- Hangs one leg of an exoskeleton from the tube that runs round the pelvis.
- Datum: the post's upright axis, at the height of the pelvic tube.
- The hip fork comes from below. Its face seats at 20.5 mm under the datum; its spigot is 21.9 mm in diameter and 25 long, with a 2 mm root radius and M6 threads front and back, 17 mm above the face. Two 4 mm dowels stand 6 mm proud, 14.25 mm to either side.
- The pelvic tube, 25 mm in diameter, runs fore and aft 36 mm inboard. It has an upright 6 mm cross hole.
- The leg must lean in 6 degrees about that tube.
- Load: 118 N m fore and aft at peak, 59 rated; 39 N m of twist about the tube.
- Indoor use; ten a year.

Two bores at right angles, close together and both heavily loaded, make this a milled block. The spigot pries on its 22 mm bore: 118 N m over 22 mm of straight length is about 66 MPa at the edges. I use 7075, which leaves ample margin.

The post is 35 mm across and 41 tall. Its mouth is chamfered 2 mm to clear the spigot's root, and two 7 mm deep holes take the dowels, which fix the fork's direction.

A lug 30 mm long holds the pelvic tube in a 25.2 mm bore. It is slit, and two M5 screws pinch it shut. Friction alone shouldn't set the leg's angle, so a 6 mm pin goes through lug and tube. The twist puts 39 / 0.025 = 1.6 kN on each end of a pin that is good for 13.

The pin's hole slants 6 degrees in the post. As the tube's hole is upright, that slant sets the leg's lean.

The model, in FreeCAD:

```python
"""Hip post. Centred on the origin; the lug for the pelvic tube points to +y."""

import math
import FreeCAD as App
import Part
from FreeCAD import Vector

LEG_CANT = 6  # each leg leans in about its pelvic tube, which sets the heels 160 apart
LEAD_IN = 0.5
DOWEL_D = 4
DOWEL_HOLE_L = 7
DOWEL_Y = 14.25
DOWEL_PLAY = 0.02
SPIGOT_ROOT_R = 2  # the mouth of each tube and post is chamfered to clear it
SCREW_AT = 17
CLEAR = {3: 3.4, 4: 4.5, 5: 5.5, 6: 6.6}
SHANK_ID = 22
SLIT_W = 2
POST_D, POST_H, POST_BORE_L = 35, 41, 36
LUG_OFF, LUG_X, LUG_H, LUG_REACH, LUG_R, LUG_BLEND = 36, 30, 35, 59, 6, 8
LUG_BOLTS, LUG_SEAT, LUG_COUNTERBORE = [(side * 8.5, 52.5) for side in (-1, 1)], 8, 9  # they pinch the slit lug on the tube
HOOP_PIN_D = 6
HOOP_D = 25
HOOP_PLAY = 0.2


def sin(degrees):
    return math.sin(math.radians(degrees))


def cos(degrees):
    return math.cos(math.radians(degrees))


def rod(d, start, end):
    """A round tool from one point to another: a drilled hole."""
    way = end - start
    return Part.makeCylinder(d / 2, way.Length, start, way)


def across(d, z, axis, reach=30):
    """A hole at height z, right through along "x" or "y"."""
    out = Vector(reach, 0, 0) if axis == "x" else Vector(0, reach, 0)
    return rod(d, Vector(0, 0, z) - out, Vector(0, 0, z) + out)


def mouth(d, at, inward, size=LEAD_IN):
    """The lead-in chamfer of a bore."""
    return Part.makeCone(d / 2 + size, d / 2 - size, 2 * size, at, inward)


def post_outline():
    half, radius = LUG_X / 2, POST_D / 2
    # each blend touches the round post and the flat side of the lug
    x = half + LUG_BLEND
    y = math.sqrt((radius + LUG_BLEND) ** 2 - x ** 2)
    turn = math.degrees(math.atan2(y, x))
    right = [
        Vector(radius * cos(turn), radius * sin(turn), 0),
        Vector(x - LUG_BLEND * cos(turn / 2), y - LUG_BLEND * sin(turn / 2), 0),
        Vector(half, y, 0),
        Vector(half, LUG_REACH, 0),
    ]
    left = [Vector(-p.x, p.y, 0) for p in right]
    outline = [
        Part.Arc(left[0], Vector(0, -radius, 0), right[0]),
        Part.Arc(right[0], right[1], right[2]),
        Part.LineSegment(right[2], right[3]),
        Part.LineSegment(right[3], left[3]),
        Part.LineSegment(left[3], left[2]),
        Part.Arc(left[2], left[1], left[0]),
    ]
    return Part.Face(Part.Wire([curve.toShape() for curve in outline]))


POST_PIN_WAY = Vector(0, sin(LEG_CANT), cos(LEG_CANT))  # upright in the pelvic tube, so that its slant in the post sets the leg's cant

bottom = -POST_H / 2

lug = post_outline().translated(Vector(0, 0, -LUG_H / 2)).extrude(Vector(0, 0, LUG_H))
lug = lug.makeFillet(LUG_R, [e for e in lug.Edges if e.CenterOfMass.y > LUG_REACH - 0.01 and abs(e.CenterOfMass.x) < 0.01])

post = Part.makeCylinder(POST_D / 2, POST_H, Vector(0, 0, bottom))
post = post.rotated(Vector(0, 0, 0), Vector(0, 0, 1), 90)
post = post.makeChamfer(LEAD_IN, [e for e in post.Edges if e.CenterOfMass.z > POST_H / 2 - 0.01])
post = post.fuse(lug).removeSplitter()

post = post.cut([
    rod(SHANK_ID, Vector(0, 0, bottom), Vector(0, 0, bottom + POST_BORE_L)),
    mouth(SHANK_ID, Vector(0, 0, bottom), Vector(0, 0, 1), SPIGOT_ROOT_R),
    across(CLEAR[6], bottom + SCREW_AT, "x"),
])
post = post.cut([
    Part.makeCylinder((DOWEL_D + DOWEL_PLAY) / 2, DOWEL_HOLE_L, Vector(0, side * DOWEL_Y, bottom))
    for side in (-1, 1)
])

hoop = Vector(0, LUG_OFF, 0)
post = post.cut([
    rod(HOOP_D + HOOP_PLAY, Vector(-LUG_X, LUG_OFF, 0), Vector(LUG_X, LUG_OFF, 0)),
    rod(HOOP_PIN_D, hoop - POST_PIN_WAY * LUG_H, hoop + POST_PIN_WAY * LUG_H),
])
post = post.cut(Part.makeBox(2 * LUG_X, 2 * (LUG_REACH - LUG_OFF), SLIT_W, Vector(-LUG_X, LUG_OFF, -SLIT_W / 2)))
for x, y in LUG_BOLTS:
    for d, floor in ((LUG_COUNTERBORE, LUG_SEAT), (CLEAR[5], 0), (5, -LUG_H)):
        post = post.cut(rod(d, Vector(x, y, LUG_H), Vector(x, y, floor)))
for side in (-1, 1):
    post = post.cut(mouth(HOOP_D + HOOP_PLAY, Vector(side * LUG_X / 2, LUG_OFF, 0), Vector(-side, 0, 0)))

result = post.removeSplitter()
Part.show(result)
```
